- Closes a work opening in the side of a robot's moving link, and shows the machine's accent colour over most of that flat side.
- The opening is 70 wide and 190 high, centred 420 mm below the link's top pivot.
- The side plate is 8 mm steel and 150 wide. Its flat runs from 267 to 623 mm below the pivot.
- It carries no load but its own weight and the odd knock from a carton.
- It comes off for inspection, and hands touch its edges.
- Indoors, in dust. We need 400 a year.

With no load to carry, weight on a moving arm and a clean painted face decide. A 2 mm sheet of 5052 aluminium weighs 0.24 kg; steel of the same size would weigh 0.71 kg. It is laser-cut with its holes and stays flat.

The sheet is 148 × 304 mm. That leaves 1 mm to each edge of the link, so no rim sticks out to catch a carton. It starts 268 mm below the pivot, just past the bend. It laps the opening by 39 mm at the sides and 57 mm above and below.

Four 4.5 mm holes for M4 screws lie in that lap, 17 mm in from the long edges. The edges of both faces are broken by 0.3 mm all round, for hands and for paint. The back face's edge needs it too: the laser leaves it sharp, and hands meet it as soon as the cover is off.

The model, in CadQuery:

```python
"""Link cover."""

import cadquery as cq

SHEET_EDGE = 0.3
LINK_W = 150
WAIST_Y = 80
COVER_SPAN, COVER_T = (268, 572), 2

CLEARANCE = {3: 3.4, 4: 4.5, 5: 5.5, 6: 6.6, 8: 9, 10: 11, 12: 13.5, 16: 17.5}

COVER_SIZE, COVER_MIDDLE = (LINK_W - 2, COVER_SPAN[1] - COVER_SPAN[0]), -sum(COVER_SPAN) / 2

cover = (
    cq.Workplane("XZ", origin=(0, WAIST_Y, COVER_MIDDLE))
    .rect(*COVER_SIZE)
    .extrude(-COVER_T)
    .edges("|Y")
    .fillet(2)
    .faces("|Y")
    .edges()
    .chamfer(SHEET_EDGE)  # the back too: hands meet it when the cover is off
    .faces(">Y")
    .workplane(centerOption="CenterOfBoundBox")
    .rarray(2 * (LINK_W / 2 - 18), 2 * (COVER_SIZE[1] / 2 - 36), 2, 2)
    .hole(CLEARANCE[4])
)

result = cover
```
